A carriage is driven by an open pinion on a rack, at ankle height. Keep feet and fingers out, and grease in.

Datum: the lower end of the gearbox's round neck, 70 mm across, on the pinion's axis. A 52 mm shaft leaves it. The pinion, 108 mm across, lies 9 to 51 mm below. The rack's tooth tips pass 46 mm to one side of the axis, 12.5 to 52 mm below the datum; its shelf reaches down to 78 mm, with its edge 47.5 mm from the axis. The heads of the rack's screws stand on its top, rise to 2.5 mm below the datum, and pass 63.5 mm from the axis. The floor is 154 mm below.

The neck has no threads, so the guard has to hold on its plain cylinder. A grease cartridge with an M8 stud must feed the teeth at mid-width. Stay within 80 mm of the axis. 200 a year, in a dusty hall.

Skirt, collar, window and grease boss in one piece would need a costly mould, and 200 a year doesn't pay for it. I print it in PA12 powder, which is tough and bends a little.

The skirt is 126 mm across with a 4 mm wall, which leaves 5 mm round the pinion. It is 135 mm long and ends 19 mm above the floor, too low for a foot. A window from 6 to 82 mm below the datum lets rack and shelf through; it starts 41 mm from the axis, 5 mm clear of the teeth.

Above, a collar 24 mm high grips the neck. A 2 mm slit runs down collar and skirt on the side away from the rack, so one M4 screw through two ears can draw the collar tight. The grease boss stands 30 mm below the datum, at the middle of the teeth. Its plain 7 mm hole lets the stud cut its own thread.

CAD program (CadQuery, mm):

```python
"""Pinion guard. A skirt with a window for the rack, and a slit collar for the gearbox's neck."""

import cadquery as cq

CLEAR = {3: 3.4, 4: 4.5, 5: 5.5, 6: 6.6, 8: 9, 10: 11, 12: 13.5, 16: 17.5, 20: 22, 24: 26}
GEARBOX_NECK = 70
GUARD_D, GUARD_L, GUARD_WALL, GUARD_COLLAR, GUARD_EAR = 126, 135, 4, 24, 9

GUARD_SCREW, GUARD_PORT = (52, GUARD_EAR, GUARD_COLLAR / 2 + 1), (0, -GUARD_D / 2 - 10, -30)

neck, rim = GEARBOX_NECK / 2, GUARD_D / 2

guard = (
    cq.Workplane("XZ")
    .moveTo(28, -6)
    .lineTo(rim - GUARD_WALL - 2, -6)
    .tangentArcPoint((2, -2))
    .lineTo(rim - GUARD_WALL, -GUARD_L)
    .lineTo(rim, -GUARD_L)
    .lineTo(rim, -4)
    .tangentArcPoint((-4, 4))
    .lineTo(neck + 6 + 2, 0)
    .tangentArcPoint((-2, 2))
    .lineTo(neck + 6, GUARD_COLLAR)
    .lineTo(neck, GUARD_COLLAR)
    .lineTo(neck, 0)
    .lineTo(28, 0)
    .close()
    .revolve(360, (0, 0, 0), (0, 1, 0))
)

ear = (
    cq.Workplane("XY", origin=(neck + 2, 0, -1))
    .box(rim - 5 - (neck + 2), 2 * GUARD_EAR, GUARD_COLLAR + 1, centered=(False, True, False))
    .edges("|Z")
    .fillet(1)
)
slit = cq.Workplane("XY", origin=(0, 0, -GUARD_L)).box(
    rim + 1, 2, GUARD_L + GUARD_COLLAR, centered=(False, True, False)
)
window = cq.Workplane("XY", origin=(-rim, 0, -6 - 76)).box(
    rim - 41, 2 * rim, 76, centered=(False, True, False)
)
# 7.5 clear of the rack's screw heads
relief = cq.Workplane("XY", origin=(-rim, 0, 1 - 8)).box(
    rim - 56, 2 * rim, 8, centered=(False, True, False)
)
guard = guard.union(ear).cut(slit).cut(window).cut(relief)

guard = guard.cut(cq.Workplane("XZ", origin=GUARD_SCREW).circle(CLEAR[4] / 2).extrude(2 * GUARD_EAR))

port = cq.Workplane("XZ", origin=GUARD_PORT)
guard = guard.union(port.circle(22 / 2).extrude(-13))
guard = guard.cut(port.circle(7 / 2).extrude(-16))  # the lubricator cuts its own thread

result = guard
```
